Rental crews reach a sorting robot's fuses and plugs through a 212 x 132 mm opening in its top plate, and this lid keeps the dust of the conveyor above it off the boards; 900 are needed a year. Measured from the middle of the opening, the plate has M3 threads at (±92, ±73). A deck plate stands 117 mm away beyond one short side, screw flanges of 13.6 mm diameter sit at (-106, ±89), and the conveyor's underside runs 13 mm above the plate.

The lid carries nothing and only has to lie flat, so a plain laser-cut blank of 1.9 mm 5052 does the job, with no bend and no coating.

It measures 228 x 160 mm. On the long sides it laps the opening by 14 mm, which puts the screws midway between the opening and the lid's edge and still leaves 2 mm to the neighbouring screw flanges. On the short sides 8 mm of lap is enough to cover the joint, and it keeps 3 mm from the deck plate. Four 3.4 mm holes take the M3 screws. Lid and screw heads together stand less than 4 mm high, well under the moving belt. The corners are rounded to 6 mm for the hands that lift it out.

CAD program (build123d, mm):

```python
"""Hatch. It keeps the belt's dust off the boards."""

from build123d import *

LIGHT_SHEET = 1.9
CLEAR = {2.5: 2.9, 3: 3.4, 4: 4.5, 5: 5.5, 6: 6.6}
HATCH_WINDOW = (212, 132)
HATCH_LAP = (8, 14)
HATCH_SCREW = (92, 73)
SIDES = (1, -1)


def fourfold(*points):
    return [(e * x, s * y) for x, y in points for e in SIDES for s in SIDES]


def holes(points, d):
    with BuildSketch() as circles:
        with Locations(*points):
            Circle(d / 2)
    return circles.sketch


with BuildPart() as hatch:
    with BuildSketch():
        RectangleRounded(*(size + 2 * lap for size, lap in zip(HATCH_WINDOW, HATCH_LAP)), 6)
        add(holes(fourfold(HATCH_SCREW), CLEAR[3]), mode=Mode.SUBTRACT)
    extrude(amount=LIGHT_SHEET)

result = hatch.part
```
